- Carries the left front caster wheel of a robotic mower and swivels freely all round.
- Datum: the swivel axis, heights from the lawn.
- Swivel: two bearings, 10 mm bore, at 129 to 137 and 157 to 165 mm. The chassis floor is at 126 mm.
- Wheel: 100 mm diameter, 50 mm wide, centred across the swivel axis and trailing it by 32 mm. Its two 10 mm bearings lie 10 to 18 mm either side of its middle.
- The wheel's outer side is closed, so it is held from the mower's inner side.
- Each bearing pair sits between a slid-on collar, 6 mm long with a 3 mm cross hole in its middle, and a 15 mm washer with a 5.3 mm hole.
- Shock: 231 N upward at the wheel.
- Long wet grass must not jam it. 8,000 a year.

One bar can be swivel pin, arm and axle together, with no fork to trap grass. It is 10 mm stainless 304, to suit the bearings, with three square bends of 15 mm radius.

The arm crosses at 108 mm height and comes down 45 mm inboard, 15 mm clear of the wheel's side and 11 mm clear of its tread. The shock acts at most 52 mm from the upper inner bend: 12.0 N m, or about 122 MPa, under the roughly 205 MPa at which annealed 304 yields.

Both ends are tapped M5 for the washers' screws. They stand 0.2 mm proud of the bearings, so a tight screw clamps the washer to the rod and leaves the bearings free. The 3 mm pin holes run across the mower on the swivel and fore and aft on the axle. Upward load bends the rod least there, so they weaken it little. The swivel's bend starts just below its collar.

The model, in CadQuery:

```python
"""Left caster rod."""

import cadquery as cq

CASTER_R = 50
TRAIL, ROD_D, ROD_BEND, ROD_SIDE, ROD_KNEE, END_FLOAT = 32, 10, 15, 45, 108, 0.2
SWIVEL_Z = (129, 157)
AXLE_BEARING = 10
COLLAR = 6
ROD_TAP = (5, 4.2, 13, 16)  # in both ends of a rod: thread, core hole and their depths
COLLAR_PIN = (3, 12, 0.6)  # ISO 8752: diameter, length and wall
B6000 = (10, 26, 8, 14.8)


def turned(profile):
    return cq.Workplane("XZ").polyline(profile).close().revolve(360, (0, 0, 0), (0, 1, 0))


def rod_path(side):
    """The corners of a caster rod, from its top to the end of its axle."""
    return [
        (0, 0, SWIVEL_Z[1] + B6000[2] + END_FLOAT),
        (0, 0, ROD_KNEE),
        (-side * ROD_SIDE, 0, ROD_KNEE),
        (-side * ROD_SIDE, TRAIL, CASTER_R),
        (side * (AXLE_BEARING + B6000[2] + END_FLOAT), TRAIL, CASTER_R),
    ]


def rod_pins(side):
    """The middle and the axis of each collar's pin; it lies where bending strains the rod least."""
    return [
        ((0, 0, SWIVEL_Z[0] - COLLAR / 2), (1, 0, 0)),
        ((-side * (AXLE_BEARING + B6000[2] + COLLAR / 2), TRAIL, CASTER_R), (0, 1, 0)),
    ]


side = 1

points = [cq.Vector(*p) for p in rod_path(side)]
ways = [(b - a).normalized() for a, b in zip(points, points[1:])]
d, core, tapped, drilled = ROD_TAP
hole = turned([(0, 0), (d / 2, 0), (d / 2, tapped), (core / 2, tapped), (core / 2, drilled - 0.3 * core), (0, drilled)])

path = []
start = points[0]
for corner, before, after in zip(points[1:], ways, ways[1:]):
    bend = corner - before * ROD_BEND
    path.append(cq.Edge.makeLine(start, bend))
    start = corner + after * ROD_BEND
    path.append(cq.Edge.makeTangentArc(bend, before, start))
path.append(cq.Edge.makeLine(start, points[-1]))

bent = (
    cq.Workplane("XY", origin=points[0].toTuple())
    .circle(ROD_D / 2)
    .sweep(cq.Wire.assembleEdges(path))
    .faces(">Z or >X")
    .edges("%CIRCLE")
    .chamfer(0.5)
)
for end, way in ((points[0], ways[0]), (points[-1], ways[-1] * -1)):
    bent = bent.cut(cq.Workplane(obj=hole.val().moved(cq.Location(cq.Plane(origin=end, normal=way)))))
for at, way in rod_pins(side):
    bent = bent.cut(cq.Workplane(cq.Plane(origin=at, normal=way)).circle(COLLAR_PIN[0] / 2).extrude(ROD_D, both=True))

result = bent
```
